This frame on a robot's turntable holds the shoulder's drive and two cheeks that carry the arm; one a year. Sizes in mm start at the turntable's axis and top. Four M4 threads lie 45 forward, ±28, and 64.5 back, ±22; two dowels of 4 stand 10 back, ±30; cables rise through a central 24 hole. The arm, 90 wide, leans 30° back about an axis 82 forward, 62 up; its back lies 45 behind that axis. A stepper's warm worm gearbox, 70 long, 83 high, 42 wide, has its shaft 79.3 back, 72 up, 48 above its underside. The stepper, 42.3 square, lies 25 below the shaft and reaches 93 ahead of it. The drive enters sideways at that place and slides 5 forward to take the belts; four M5 screws, 22 above and 28 below the shaft, ±15, draw it onto a 5.7 spacer against 460 N from belts 48.7 out on each side. The cheeks' M5 bolts and 10 mm spigots lie 20 forward, 15 up; 3 forward, 78 up; 124.5 back, 34 and 108 up. A 3 mm cover lies flush in the top, 128 up, from 57 back. A reed switch, 5 across and 17 long, is glued in square to the leaning arm's back, opposite its axis.

The belts' 460 N goes through four screws into the back wall, so that wall is 14 mm thick. The sides are 8.5 mm beside the gearbox and 3.5 mm ahead of it, where little load passes. The frame is 93 mm wide, which leaves 2.2 mm to the belts.

I print it in PETG, standing on its 8 mm floor, because it surrounds a warm motor. A window in one side lets the gearmotor in. Two rails carry it while it slides, and a slot in the other side lets the shaft and its pulley move with it.

The front is cut away along a wall tilted 30° back, 1.5 mm clear of the arm's back. Thin guards beside it, 1.3 mm from the belts, cover them where they meet their wheels. Sockets take the cheeks' spigots: one fits closely, two are slots that point at it and the fourth is loose, so printing errors do not jam them. Slots in floor and back let the air out.

The part in build123d (millimetres):

```python
"""Shoulder frame. The origin is on the turntable's axis, 114 below the turntable's top; Y points back and Z up."""

from dataclasses import dataclass
from functools import cache
from math import asin, atan2, cos, degrees, pi, radians, sin, sqrt, tan
from build123d import *

SHOULDER_Y, SHOULDER_Z = -82, 176  # the arm's axis, from the origin
LEAN_RANGE = (-30, 90)
FIT = 0.2  # between prints that push together
LEAD_IN = 0.5
CLEAR = {2: 2.4, 3: 3.4, 4: 4.5, 5: 5.5, 6: 6.6}
CAP_HEAD = {3: (5.5, 2.5), 4: (7, 3), 5: (8.5, 4), 6: (10, 5)}  # ISO 4762: diameter, key
BUTTON_HEAD = {3: (5.7, 1.65, 2), 4: (7.6, 2.2, 2.5)}  # ISO 7380: diameter, height, key
SUNK_HEAD = {3: (6.72, 1.86, 2), 4: (8.96, 2.48, 2.5)}  # ISO 10642: diameter, depth, key
PAN_HEAD = {2: (4, 1.6), 2.2: (4.2, 1.8), 5: (9.5, 4.15)}  # ISO 7045 and 7049: diameter, height
LOCK_NUT = {3: (5.5, 2.4, 4), 4: (7, 3.2, 5), 6: (10, 5.2, 7)}  # ISO 10511: across flats, hexagon, height
LARGE_WASHER = (5.3, 15, 1)  # ISO 7093, M5
REED_D = 5
REED_L = 17
POST_FLATS, POST_H, POST_DEPTH = 5.5, 5, 3.5  # jack posts: across flats, height, thread depth


@dataclass(frozen=True)
class WormMotor:
    """A NEMA 17 stepper on a self-locking worm gearbox. Z is the output's axis, and the motor lies toward -x."""
    box: tuple  # x, y and z, from and to
    flange: tuple  # the middle of the motor's face
    length: float  # the motor's
    shaft: float
    reach: float
    side: float = 42.3


SHOULDER_MOTOR = WormMotor(((-35, 35), (-48, 35), (-21, 21)), (-45, -25, 0), 48, 11, 66)  # size 25, its keyed shaft out of both sides
SHOULDER_HOLES = [(y, z) for y in (22, -28) for z in (15, -15)]


@dataclass(frozen=True)
class Belt:
    """A toothed belt with its two pulleys."""
    pitch: float
    teeth: int
    width: float
    large: int
    small: int
    back: float  # outside the pitch line
    land: float  # inside the pitch line
    tooth: tuple  # width at the root, at the tip, and height
    draw: float  # how far the pulleys are drawn apart beyond the loose belt's centres, to take up the play and tension it

    def radius(self, teeth):
        return teeth * self.pitch / (2 * pi)

    @property
    def centres(self):
        big, little, span = self.radius(self.large), self.radius(self.small), self.teeth * self.pitch / 3
        for _ in range(20):
            a = asin((big - little) / span)
            span = (self.teeth * self.pitch - pi * (big + little) - 2 * a * (big - little)) / (2 * cos(a))
        return span + self.draw


SHOULDER_BELT = Belt(5, 100, 16, 50, 20, 0.5, 0.5, (2.65, 1.8, 1.2), draw=0.9)  # T5
SPINDLE_BORE = 24
FLOOR_Z, FLOOR_TOP, HOUSING_TOP, HOUSING_BACK, HOUSING_X = 114, 122, 242, 134, 80
NOSE_R, ROOF_ANGLE, CHIN_ANGLE, CHIN_R, HEEL_R, HEEL_Y, EDGE_R = 46, 8, 32, 40, 46, 146, 18
FRAME_X = 46.5
MOTOR_X = 38
HOUSING_WALL = 4.2
BACK_WALL = 14
COVER_Y = 57
COVER_T = 3
COVER_X = (60, 75)
MOTOR_Z = 186
MOTOR_SLIDE = 5
RAIL_X = (13.5, 16.5)
MOTOR_Y = SHOULDER_Y + sqrt(SHOULDER_BELT.centres**2 - (MOTOR_Z - SHOULDER_Z) ** 2)
RAIL_TOP = MOTOR_Z + SHOULDER_MOTOR.box[1][0] - 0.3
DRIVE_SPACER = HOUSING_BACK - BACK_WALL - MOTOR_Y - SHOULDER_MOTOR.box[0][1]
GUARD_X, GUARD_Y = (45.8, 47.4), -62
TIE_BOLTS = ((-20, 129), (-3, 192), (124.5, 148), (124.5, 222))
TIE_SPIGOT = (10, 3)
DOWELS, DOWEL_D, DOWEL_DEPTH, FRAME_SCREWS = ((-30, 10), (30, 10)), 4, 5, ((28, -45), (22, 64.5))
VENT_W, VENT_PITCH = 2.5, 7
TURRET = Location()
SIDES = (1, -1)  # near, far
UP, DOWN, CUT = (0, 0, 1), (0, 0, -1), Mode.SUBTRACT


def polar(r, angle):
    return r * cos(radians(angle)), r * sin(radians(angle))


def way(frame, vector=UP):
    return [round(v, 6) + 0.0 for v in (frame * Pos(*vector)).position - frame.position]


def seat(at, out=UP, x=None):
    """A place whose z points out of the work."""
    return Plane(origin=at, x_dir=x, z_dir=out).location


def across(x, y=0, z=0, side=1, turn=0):
    """A place whose z lies across the arm, toward that side, and whose x is turned from Y toward Z."""
    return seat((x, y, z), (side, 0, 0), (0, *polar(1, turn)))


def rod(places, d, z0, z1, mode=Mode.ADD):
    with Locations(*[p * Pos(0, 0, (z0 + z1) / 2) for p in places]):
        Cylinder(d / 2, abs(z1 - z0), mode=mode)


def drill(places, d, z0, z1):
    rod(places, d, z0, z1, CUT)


def slots(places, d, z0, z1, slide, turn=0):
    """Holes drawn out by slide each way, along each place's x or turned from it."""
    for place in places:
        with BuildSketch(Plane(place * Pos(0, 0, z0))) as opening:
            SlotCenterToCenter(2 * slide, d, rotation=turn)
        extrude(opening.sketch, amount=z1 - z0, mode=CUT)


def vents(place, count, length, depth):
    """A row of air slots that lie along the place's x."""
    slots([place * Pos(0, (k - (count - 1) / 2) * VENT_PITCH, 0) for k in range(count)], VENT_W, 1, -depth, (length - VENT_W) / 2)


def bore(places, d, depth, lead=LEAD_IN):
    """A seat with a lead-in, sunk from each place."""
    drill(places, d, 0, -depth)
    with Locations(*[p * Pos(0, 0, -lead / 2) for p in places]):
        Cone(d / 2, d / 2 + lead, lead, mode=CUT)


def pilot_holes(close, others, d, depth):
    """A round seat, and slots that point at it, for pins that locate one print on another."""
    bore([close], d, depth)
    for far in others:
        line = (far.inverse() * close).position
        slots([far], d, 0, -depth, 0.7, degrees(atan2(line.Y, line.X)))


def block(x, y, z, mode=Mode.ADD, at=Location()):
    with Locations(at * Pos(sum(x) / 2, sum(y) / 2, sum(z) / 2)):
        Box(abs(x[1] - x[0]), abs(y[1] - y[0]), abs(z[1] - z[0]), mode=mode)


def both(half):
    return -half, half


def outline(*points, mode=Mode.ADD):
    """A polygon, anticlockwise whichever way its corners are given."""
    area = sum(a[0] * b[1] - a[1] * b[0] for a, b in zip(points, points[1:] + points[:1]))
    Polygon(*(points if area > 0 else points[::-1]), align=None, mode=mode)


def corner(sketch, x, y):
    return sketch.vertices().sort_by_distance((x, y, 0))[0]


def turned(*points):
    """Revolves an outline of (radius, z) about Z."""
    with BuildSketch(Plane.XZ) as profile:
        outline(*points)
    revolve(profile.sketch, Axis.Z)


def hex_socket(key, top, depth):
    with BuildSketch(Plane.XY.offset(top)) as socket:
        RegularPolygon(key / 2, 6, major_radius=False)
    extrude(socket.sketch, amount=-depth, mode=CUT)


@dataclass
class Fixing:
    """Like screws: where their heads bear, and the heat-set inserts that they reach through grip."""
    name: str
    kind: str
    d: float
    length: float
    frame: Location
    seats: list
    grip: float = 0
    insert: float = 0
    locked: bool = False

    def piece(self, what="screw"):
        return f"{self.name} {what}" + (", nylon patch" if self.locked and what == "screw" else "")

    @property
    def faces(self):
        return [s * Pos(0, 0, -self.grip) for s in self.seats]

    def clear(self, sink=0.0, wider=0.0):
        """Cuts the clearance holes, and the heads' counterbores to a height of sink."""
        seats = self.seats
        drill(seats, CLEAR[self.d] + wider, 0, -self.grip)
        if self.kind == "ISO10642":
            head = SUNK_HEAD[self.d][0]
            with Locations(*[s * Pos(0, 0, -(head - self.d) / 4) for s in seats]):
                Cone(self.d / 2, head / 2, (head - self.d) / 2, mode=CUT)
            drill(seats, head, 0, 1)
        elif sink:
            drill(seats, CAP_HEAD[self.d][0] + 1 + wider, 0, sink)

    def sockets(self, only=slice(None)):
        """Cuts the inserts' holes, deep enough for the screws' tips."""
        drill(self.faces[only], self.d + 1, 1, -max(self.insert, self.length - self.grip) - 1)

    def through(self, mouth, reach=40):
        """Cuts the holes of locking screws, which pass through their inserts and bear with their tips."""
        drill(self.faces, mouth, 0, reach)
        drill(self.faces, self.d + 1, 0, -self.insert)
        drill(self.seats, CLEAR[self.d], 0, -self.length - 1)

    def screws(self):
        return [self.frame * s * make_screw(self.kind, self.d, self.length) for s in self.seats]

    def inserts(self):
        return [self.frame * s * make_insert(self.d, self.insert) for s in self.faces]

    def washers(self, size):
        return [self.frame * s * Pos(0, 0, -size[2]) * make_washer(size) for s in self.seats]

    def nuts(self):
        return [self.frame * s * make_lock_nut(self.d) for s in behind(self.seats, self.grip)]

    def copies(self, what="screw", only=slice(None)):
        return [f"{self.piece(what)}-{k + 1}" for k in range(len(self.seats))][only]

    def steps(self, what="screw", only=slice(None), travel=None):
        """Puts them in along their holes, one step for each direction; nuts come from the rear."""
        ways, out = {}, -1 if what == "nut" else 1
        for copy, place in zip(self.copies(what, only), self.seats[only]):
            ways.setdefault(tuple(way(self.frame * place, (0, 0, out))), []).append(copy)
        return [{"put": copies, "from": list(w), "travel": travel or self.length + 60} for w, copies in ways.items()]


def behind(seats, depth):
    """The same places seen from the other side of the work."""
    return [s * Pos(0, 0, -depth) * Rot(180, 0, 0) for s in seats]


CAP = "ISO4762"
BUTTON = "ISO7380"
SUNK = "ISO10642"
GRUB = "ISO4026"
TAPPING = "TAPPING"
POST = "jack post"
AT_SHOULDER_MOTOR = across(0, MOTOR_Y, MOTOR_Z)
AT_SLOT = Pos(0, SHOULDER_Y, SHOULDER_Z) * Rot(LEAN_RANGE[0], 0, 0) * seat((0, FRAME_X, 0), (0, -1, 0), (1, 0, 0))  # the slot's back wall
FRAME = Fixing("Frame", CAP, 4, 10, TURRET, [seat((s * x, y, FLOOR_Z + 3.8)) for s in SIDES for x, y in FRAME_SCREWS], 3.8, 6)
SHOULDER_MOTOR_FIX = Fixing("Shoulder motor", CAP, 5, 30, TURRET, [seat((z, HOUSING_BACK + LARGE_WASHER[2], MOTOR_Z + y), (0, 1, 0)) for y, z in SHOULDER_HOLES], LARGE_WASHER[2] + BACK_WALL + DRIVE_SPACER, locked=True)


@cache
def housing_outline():
    """The shoulder housing from the side, before its top and back are cut flat."""
    brow, chin, nose = [Vector(SHOULDER_Y, SHOULDER_Z) + polar(NOSE_R, a) for a in (90 + ROOF_ANGLE, 270 - CHIN_ANGLE, 180)]
    throat = (chin.X + (chin.Y - FLOOR_Z) / tan(radians(CHIN_ANGLE)), FLOOR_Z)
    with BuildSketch() as side:
        with BuildLine():
            ThreePointArc(brow, nose, chin)
            Polyline(chin, throat, (HEEL_Y, FLOOR_Z), (HEEL_Y, brow.Y + (HEEL_Y - brow.X) * tan(radians(ROOF_ANGLE))), brow)
        make_face()
        fillet(corner(side, *throat), CHIN_R)
        fillet(corner(side, HEEL_Y, FLOOR_Z), HEEL_R)
    return side.sketch


def housing_room(inset):
    with BuildSketch() as room:
        add(housing_outline())
        offset(amount=-inset)
    return room.sketch


@cache
def housing_skin():
    with BuildPart() as skin:
        extrude(Plane.YZ * housing_outline(), amount=HOUSING_X, both=True)
        fillet([e for f in skin.faces().filter_by(Axis.X) for e in f.edges()], EDGE_R)
        block(both(HOUSING_X + 1), (-HEEL_Y, HOUSING_BACK), (0, HOUSING_TOP), Mode.INTERSECT)
    return skin.part


def cover_outline(gap=0.0):
    with BuildSketch(Plane.XY.offset(HOUSING_TOP - COVER_T)) as plan:
        outline(*[(s * (x + gap), y) for s, x, y in ((1, COVER_X[0], COVER_Y - gap), (1, COVER_X[1], HOUSING_BACK), (-1, COVER_X[1], HOUSING_BACK), (-1, COVER_X[0], COVER_Y - gap))])
    return plan.sketch


@cache
def make_screw(kind, d, length):
    tip = 0.12 * d
    shank = [(0, -length), (d / 2 - tip, -length), (d / 2, tip - length)]
    with BuildPart() as screw:
        if kind == CAP:
            head, key = CAP_HEAD[d]
            turned(*shank, (d / 2, 0), (head / 2, 0), (head / 2, 0.9 * d), (head / 2 - 0.1 * d, d), (0, d))
            hex_socket(key, d, 0.55 * d)
        elif kind == SUNK:
            head, depth, key = SUNK_HEAD[d]
            turned(*shank, (d / 2, -depth), (head / 2, 0), (0, 0))
            hex_socket(key, 0, 0.7 * depth)
        elif kind == POST:
            turned(*shank, (d / 2, 0), (0, 0))
            with BuildSketch():
                RegularPolygon(POST_FLATS / 2, 6, major_radius=False)
            extrude(amount=POST_H)
            drill([Location()], d, POST_H - POST_DEPTH, POST_H)
        elif kind == GRUB:
            turned(*shank, (d / 2, 0), (0, 0))
            hex_socket(d / 2, 0, 0.4 * length)
        else:
            head, height = (BUTTON_HEAD if kind == BUTTON else PAN_HEAD)[d][:2]
            rim = (0.15 if kind == BUTTON else 0.45) * height
            if kind == TAPPING:
                shank = [(0, -length), (0.1 * d, -length), (d / 2, 0.8 * d - length)]
            with BuildSketch(Plane.XZ):
                with BuildLine():
                    Polyline((0.25 * head, height), (0, height), *shank, (d / 2, 0), (head / 2, 0), (head / 2, rim))
                    RadiusArc((head / 2, rim), (0.25 * head, height), -0.55 * head)
                make_face()
            revolve(axis=Axis.Z)
            if kind == BUTTON:
                hex_socket(BUTTON_HEAD[d][2], height, 0.7 * height)
            else:
                for a in (0, 90):
                    block(both(0.25 * head), both(0.06 * head), (0.45 * height, height), CUT, Rot(0, 0, a))
    return screw.part


@cache
def make_ring(bore_d, outside, z0, z1):
    with BuildPart() as ring:
        rod([Location()], outside, z0, z1)
        drill([Location()], bore_d, z0, z1)
    return ring.part


def make_insert(d, length):
    return make_ring(d, d + 1, -length, 0)


def make_washer(size):
    return make_ring(*size[:2], 0, size[2])


@cache
def make_lock_nut(d):
    flats, hexagon, height = LOCK_NUT[d]
    with BuildPart() as nut:
        with BuildSketch():
            RegularPolygon(flats / 2, 6, major_radius=False)
        extrude(amount=hexagon)
        turned((0, hexagon), (0.47 * flats, hexagon), (0.47 * flats, height - 0.5), (0.4 * flats, height), (0, height))
        drill([Location()], d, 0, height)
    return nut.part


back, (along, high, _), (face, worm, _), gap = HOUSING_BACK - BACK_WALL, SHOULDER_MOTOR.box, SHOULDER_MOTOR.flange, 0.8
with BuildPart() as frame:
    add(housing_skin())
    block(both(FRAME_X), (-58, HOUSING_BACK + 1), (0, HOUSING_TOP + 1), Mode.INTERSECT)
    block(both(HOUSING_X), both(150), (0, 100), CUT, AT_SLOT)
    extrude(cover_outline(FIT), amount=COVER_T, mode=CUT)
    # The drive's room, with its rails, the window that it goes in by and the thick back wall that it is screwed to
    with BuildSketch(Plane.YZ) as room:
        add(housing_room(HOUSING_WALL))
        with Locations((COVER_Y + 3, HOUSING_TOP - 20)):
            Rectangle(back - COVER_Y - 3, 30, align=(Align.MIN, Align.MIN))
        with Locations((-37, FLOOR_TOP)):
            Rectangle(back + 37, 200, align=(Align.MIN, Align.MIN), mode=Mode.INTERSECT)
        with Locations(Pos(SHOULDER_Y, SHOULDER_Z) * Rot(0, 0, LEAN_RANGE[0])):
            Rectangle(2 * (FRAME_X + HOUSING_WALL), 300, mode=CUT)
    extrude(amount=MOTOR_X, both=True, mode=CUT)
    with BuildSketch(Plane.YZ):  # ahead of the gearbox the side walls are thinner
        add(room.sketch_local)
        with Locations((MOTOR_Y + face, 0)):
            Rectangle(200, 300, align=(Align.MAX, Align.MIN), mode=Mode.INTERSECT)
        with Locations(*TIE_BOLTS[:2]):
            Circle(9, mode=CUT)
    extrude(amount=FRAME_X - 3.5, both=True, mode=CUT)
    for s in SIDES:
        block([s * x for x in RAIL_X], (MOTOR_Y + along[0] + 10, back), (FLOOR_TOP, RAIL_TOP))
    with BuildSketch(Plane(AT_SHOULDER_MOTOR), mode=Mode.PRIVATE) as window:
        nose, half, front = face - SHOULDER_MOTOR.length - gap, SHOULDER_MOTOR.side / 2 + gap, along[0] - gap
        outline((along[1] + gap, high[0] - gap), (along[1] + gap, high[1] + gap), (front, high[1] + gap), (front, worm + half), (nose, worm + half), (nose, high[0] - gap))
        fillet(corner(window, front, worm + half), 12)
    extrude(Pos(-MOTOR_X, 0, 0) * window.sketch, amount=FRAME_X - MOTOR_X, dir=(-1, 0, 0), mode=CUT)
    slots([AT_SHOULDER_MOTOR * Pos(-MOTOR_SLIDE / 2, 0, 0)], 2 * SHOULDER_BELT.radius(SHOULDER_BELT.small) + 5, MOTOR_X, FRAME_X, MOTOR_SLIDE / 2)
    SHOULDER_MOTOR_FIX.clear()
    with BuildSketch(Plane.YZ, mode=Mode.PRIVATE) as guard:  # keeps fingers out of the belts where they meet their wheels
        add(housing_room(HOUSING_WALL + 0.5))
        with Locations(Pos(SHOULDER_Y, SHOULDER_Z) * Rot(0, 0, LEAN_RANGE[0])):
            Rectangle(2 * (FRAME_X + HOUSING_WALL), 300, mode=Mode.INTERSECT)
        with Locations((GUARD_Y, SHOULDER_Z)):
            Rectangle(200, 200, align=(Align.MIN, Align.CENTER), mode=Mode.INTERSECT)
        with Locations((SHOULDER_Y, SHOULDER_Z)):
            Circle(SHOULDER_BELT.radius(SHOULDER_BELT.large) + 2.4, mode=CUT)
    for s in SIDES:
        extrude(Pos(s * GUARD_X[0], 0, 0) * guard.sketch, amount=GUARD_X[1] - GUARD_X[0], dir=(s, 0, 0))
    # Air outlets, cable way and home switch
    vents(seat((0, HOUSING_BACK, HOUSING_TOP - 10), (0, 1, 0), UP), 9, 8, BACK_WALL + 1)
    with BuildSketch(Plane.XY.offset(FLOOR_Z)):
        with Locations((0, 92)), GridLocations(10, 1, 7, 1):
            SlotOverall(26, 4, rotation=90)
    extrude(amount=12, mode=CUT)
    bore([seat((0, 0, FLOOR_TOP))], SPINDLE_BORE, FLOOR_TOP - FLOOR_Z, 2)
    rod([AT_SLOT], REED_D + 4, 0, -REED_L + 3)
    drill([AT_SLOT], REED_D, 0, -REED_L)
    FRAME.clear(sink=45, wider=0.5)
    for screw in FRAME.seats[::2]:  # the front counterbores open into the slot
        block(both(4), (-15, 0), (18, 45), CUT, screw)
    dowels = [seat((*p, FLOOR_Z), DOWN) for p in DOWELS]
    pilot_holes(dowels[0], dowels[1:], DOWEL_D + FIT, DOWEL_DEPTH + 1)
    # The cheeks' tie bolts; the rear spigots take the belts' pull, and one at the front sets each cheek's height
    rod([across(0, *TIE_BOLTS[1])], 12, -MOTOR_X, MOTOR_X)
    drill([across(0, *p) for p in TIE_BOLTS], CLEAR[5] + 1, -FRAME_X, FRAME_X)
    for s in SIDES:
        sockets = [across(s * FRAME_X, *p, s) for p in TIE_BOLTS]
        pilot_holes(sockets[3], sockets[1:3], TIE_SPIGOT[0] + FIT, TIE_SPIGOT[1] + 0.3)
        drill(sockets[:1], TIE_SPIGOT[0] + 1.4, 0, -TIE_SPIGOT[1] - 0.3)

result = frame.part
```
